- Stiffens a small arm on a fork truck's carriage. The arm pulls the wire of the sensor that measures fork height, so if it bends, the reading is wrong.
- Datum: the flat steel side of the carriage and the arm's underside. The arm is steel strip, 5 mm thick and 31 mm wide, standing out square from the carriage.
- The wire's hole is 174 mm out. The wire hangs straight down from it and needs 10 mm clear all round.
- Below the arm, 70 mm is free.
- Worst load: a hand leaning on the arm at the hole, 200 N.
- One per truck, 200 a year.

Alone, the strip would fail under the hand: 200 N × 174 mm on a 31 × 5 mm section is about 270 MPa, above the yield of mild steel. A rib on edge under it fixes that. At the carriage it is 27 mm deep and 5 mm thick, and even by itself would see only 57 MPa.

The bending moment falls toward the hole, so the rib tapers to 6 mm. It ends 15 mm short of the hole's centre, which keeps it clear of the wire although both lie in the same plane.

It is a flat four-sided piece, 159 mm long, laser-cut from S235 and welded to the arm and the carriage.

The model, in build123d:

```python
"""Arm rib.

X runs across the truck and Y up from the floor. The carriage's side is at X = -226 and the arm's underside at Y = 463; the rib runs out toward -X.
"""

from build123d import *

WEB_T = 10
INNER_Y, OUTER_Y = 272, 323
ROLLER_ROOM = OUTER_Y - INNER_Y - WEB_T
WIRE_Y = -400
CARRIER_TOP = 468
CARRIER_Y = INNER_Y - WEB_T / 2 - ROLLER_ROOM
WIRE_ARM_T = 5
WIRE_ARM_DROP = 32


def rounded_line(corners, close=False):
    with BuildLine(mode=Mode.PRIVATE) as line:
        FilletPolyline([c[:2] for c in corners], radius=[c[2] if len(c) > 2 else 0 for c in (corners if close else corners[1:-1])], close=close)
    return line.wire()


class Outline(BaseSketchObject):
    """A face through corners (x, y) or (x, y, radius)."""

    def __init__(self, corners, mode=Mode.ADD):
        face = Face(rounded_line(corners, close=True))
        super().__init__(face if face.normal_at().Z > 0 else -face, mode=mode)


under, end = CARRIER_TOP - WIRE_ARM_T, WIRE_Y + 15
with BuildPart() as p:
    with BuildSketch():
        Outline([(-CARRIER_Y, under), (end, under), (end, under - 6), (-CARRIER_Y, CARRIER_TOP - WIRE_ARM_DROP)])
    extrude(amount=WIRE_ARM_T / 2, both=True)

result = p.part
```
